Two toothed belts pull the bridge of a pipetting robot, driven by one 15 mm cross shaft; this part holds the shaft's bearing on the outer face of a side beam, one at each end. Measured from the shaft's axis, the beam's top is 15 mm up and its end 25 mm to the rear, it has M4 threads 19 mm to the front and rear, and the shaft passes it through a 16 mm hole. The bearing is 24 mm across and 5 mm wide, including a 1 mm flange of 26 mm. The pulley's hub starts 18 mm out from the beam and the belt's middle is 38 mm out; at worst one belt takes the motor's whole 63 N. A cover passes 0.4 mm above the beam's top, and a rubber buffer below reaches up to 20 mm under the axis. We need 300 a year, for dry indoor use.

The plate brings the bearing out toward the pulley. At 9.53 mm thick, with the bearing's flange on its outer face, it leaves 30 mm from the bearing's middle to the belt's. Before belt preload, the shaft then sees 63 x 30 = 1,890 N·mm, or about 6 N/mm² in a 15 mm bar.

It is milled from aluminium because the bore is a press fit: 23.99 mm for a 24 mm ring, closer than a laser cut holds.

- **Outline:** 50 x 35 mm. The top is level with the beam, since the cover passes only 0.4 mm higher. That leaves 3 mm of wall above the bore. The lower edge stops 20 mm under the axis, above the buffer.
- **Screw holes:** 4.5 mm for M4, so the plate can shift 0.25 mm each way to line up with the bearing on the other beam before it is tightened.
- **Both sides alike:** every hole runs straight through, so one part serves left and right.

CAD program (FreeCAD, mm):

```python
"""Bearing plate. The shaft's axis runs along x at y = 815, z = 85; y points to the rear, z up, and x = 0 is the middle of the thickness."""

import FreeCAD as App
import Part
from FreeCAD import Vector

X = Vector(1, 0, 0)
CLEAR = {1.6: 1.8, 2: 2.4, 3: 3.4, 4: 4.5, 5: 5.5, 6: 6.6}
HEAVY = 9.53


def pair(half, middle=0):
    return middle + half, middle - half


FLOOR_Z = 24
BEAM_H = 76
BEAM_TOP = FLOOR_Z + BEAM_H
SHAFT_Y = 815
SHAFT_Z = 85
BEARING_D = 24
BEARING_SCREWS_Y = pair(19, SHAFT_Y)


def rods(points, way, d, length):
    return [Part.makeCylinder(d / 2, length, p, way) for p in points]


bottom = SHAFT_Z - 20
plate = Part.makeBox(HEAVY, 50, BEAM_TOP - bottom, Vector(-HEAVY / 2, SHAFT_Y - 25, bottom))
plate = plate.makeFillet(3, [e for e in plate.Edges if e.BoundBox.XLength > HEAVY / 2])

holes = rods([Vector(-HEAVY, SHAFT_Y, SHAFT_Z)], X, BEARING_D - 0.01, 2 * HEAVY)
holes += rods([Vector(-HEAVY, y, SHAFT_Z) for y in BEARING_SCREWS_Y], X, CLEAR[4], 2 * HEAVY)

result = plate.cut(holes)
Part.show(result)
```
